This pinion drives the last stage of a robot joint. It takes 5.75 N·m for half a second at the overload, about 1.1 N·m in normal work, at up to 560 rpm in grease.

Start measuring at the front face of its tip bearing, which is 4 × 9 × 4 mm and occupies 0 to 4. Three planets lie from 7.1 to 17.1: 38 teeth, module 0.4, 20°, shift -0.165, centres 10.2 mm off the axis. The ring gear has 84 teeth and the stage must give 8:1. The pinion then passes an 8 mm hole. From 22.7 it enters the steel hub that drives it, which is 10.5 mm long and 12 mm across at its front. It must be fixed there for good, without slip. Another shaft begins at 33.

Make it easy to slide the planets and tip bearing over it from the front. 1,500 a year.

An 8:1 stage with 84 ring teeth needs a sun of 84/7 = 12. So small a gear wants a strong root, hence the +0.7 shift. It makes the tips pointed, so they are cut back to 6.0 mm.

A key's slot would weaken so thin a shaft. Instead the teeth simply run on as a spline, ground to 5.42 mm at the tips and pressed 8 mm into the hub. One hobbing pass cuts both.

The shaft is solid. Its 4.36 mm root circle twists with 16 × 5,750/(π × 4.36³) = 353 MPa at the overload. Tooth contact is harder pressed: an estimated 2,200 MPa, without margin and still to be tested. This calls for case-hardened 16MnCr5 and makes the overload a rare event.

In front, a 3.99 mm ground journal, 6.5 long, slides into the tip bearing. It is thinner than the tooth roots, so planets and bearing pass over it freely.

The model, in build123d:

```python
"""Output sun."""

import math
from build123d import *

SLIP = 0.04  # carries the flanks past the tip circle, where the turned outline trims them
PRESS = 0.02  # goes on a small shaft
BEARING_FIT = 0.01  # goes on the shaft of a fixed inner ring (k6), and comes off that of a sliding one (g6)
LEAD_IN = 0.3
FRONT_RING_L = 3.5
FRONT_SLEEVE_L = 23.5
MIDDLE_SPIGOT = 4.8
MIDDLE_RECESS = 3.8
SMALL_BEARING = SMALL_BORE, SMALL_D, SMALL_W, SMALL_LAND, SMALL_LIP = 4, 9, 4, 5.6, 7.8  # 684
SMALL_JOURNAL = SMALL_BORE - BEARING_FIT
FLANGE_PROUD = 1.7
TIP_BEARING_SUNK = 2.4
MODULE, PRESSURE_ANGLE = 0.4, 20
SUN_TEETH = 12
SUN_SHIFT = 0.7
SUN_D = 6  # tips shortened to a land of 0.47 module
SPLINE_D = 5.4
SUN_SPLINE_L = 8
SUN_JOURNAL_L, CENTRE_HOLE_D = 6.5, 2
CARRIER_NOSE = 2.6
X_FLANGE = -FLANGE_PROUD
X_SUN = X_FLANGE + TIP_BEARING_SUNK
X_FRONT_SLEEVE = FRONT_RING_L
X_MIDDLE_RIM = X_FRONT_SLEEVE + FRONT_SLEEVE_L
X_MIDDLE = X_MIDDLE_RIM - MIDDLE_SPIGOT
X_CARRIER_BEARING = X_MIDDLE + MIDDLE_RECESS
X_CARRIER = X_CARRIER_BEARING - CARRIER_NOSE
SUN_SHOULDER = X_CARRIER - X_SUN
SUN_L = SUN_SHOULDER + SUN_SPLINE_L
OUTPUT_SUN = (
    [(SMALL_JOURNAL, 0, LEAD_IN), (SMALL_JOURNAL, SUN_JOURNAL_L), (SUN_D, SUN_JOURNAL_L, LEAD_IN), (SUN_D, SUN_SHOULDER),
     (SPLINE_D + PRESS, SUN_SHOULDER), (SPLINE_D + PRESS, SUN_L, LEAD_IN)],
    [(CENTRE_HOLE_D, 0), (0, CENTRE_HOLE_D / 2 / math.tan(math.radians(30))), (0, SUN_L)])


def polar(radius, angle):
    return radius * math.cos(math.radians(angle)), radius * math.sin(math.radians(angle))


def spaced(count, first=0):
    return [first + k * 360 / count for k in range(count)]


def chamfered(outline):
    """Outside and inside as points (radius, z), with the chamfers cut."""
    outside, inside = outline
    loop = outside + inside[::-1]
    spots = [Vector(corner[0] / 2, corner[1]) for corner in loop]
    sides = [], []
    for k, (corner, spot) in enumerate(zip(loop, spots)):
        neighbours = spots[k - 1], spots[(k + 1) % len(loop)]
        cut = [spot + (other - spot).normalized() * corner[2] for other in neighbours] if corner[2:] else [spot]
        sides[k >= len(outside)].extend((p.X, p.Y) for p in cut)
    return sides[0], sides[1][::-1]


def half_section(outline):
    outside, inside = chamfered(outline)
    with BuildSketch(Plane.XZ) as section:
        Polygon(*outside, *inside[::-1], align=None)
    return section.sketch


def flank(teeth, shift, thinning, root_d, tip_d):
    """An involute flank from root to tip, as (radius, degrees from the tooth's middle)."""
    alpha = math.radians(PRESSURE_ANGLE)
    base = MODULE * teeth / 2 * math.cos(alpha)
    half = (math.pi / 2 + 2 * shift * math.tan(alpha) - thinning / MODULE) / teeth + math.tan(alpha) - alpha
    radii = [(root_d + (tip_d - root_d) * k / 5) / 2 for k in range(6)]
    rolls = [math.acos(min(base / r, 1)) for r in radii]
    return [(r, math.degrees(half - math.tan(a) + a)) for r, a in zip(radii, rolls)]


def root_circle(teeth, shift):
    return MODULE * (teeth - 2.5 + 2 * shift)


SUN_FLANK = flank(SUN_TEETH, SUN_SHIFT, 0, root_circle(SUN_TEETH, SUN_SHIFT), SUN_D + SLIP)


def toothed(teeth, side):
    """A gear's outline, with a tooth on +x."""
    (root, at_root), (tip, at_tip) = side[0], side[-1]
    tooth = [Edge.make_spline([Vector(polar(r, -off)) for r, off in side]),
             Edge.make_three_point_arc(polar(tip, -at_tip), polar(tip, 0), polar(tip, at_tip)),
             Edge.make_spline([Vector(polar(r, off)) for r, off in side[::-1]]),
             Edge.make_three_point_arc(polar(root, at_root), polar(root, 180 / teeth), polar(root, 360 / teeth - at_root))]
    return Face(Wire([edge.rotate(Axis.Z, angle) for angle in spaced(teeth) for edge in tooth]))


outline = OUTPUT_SUN
teeth = SUN_TEETH
side = SUN_FLANK

with BuildPart() as gear:
    revolve(half_section(outline), Axis.Z)
    extrude(toothed(teeth, side), outline[0][-1][1], mode=Mode.INTERSECT)

result = gear.part
```
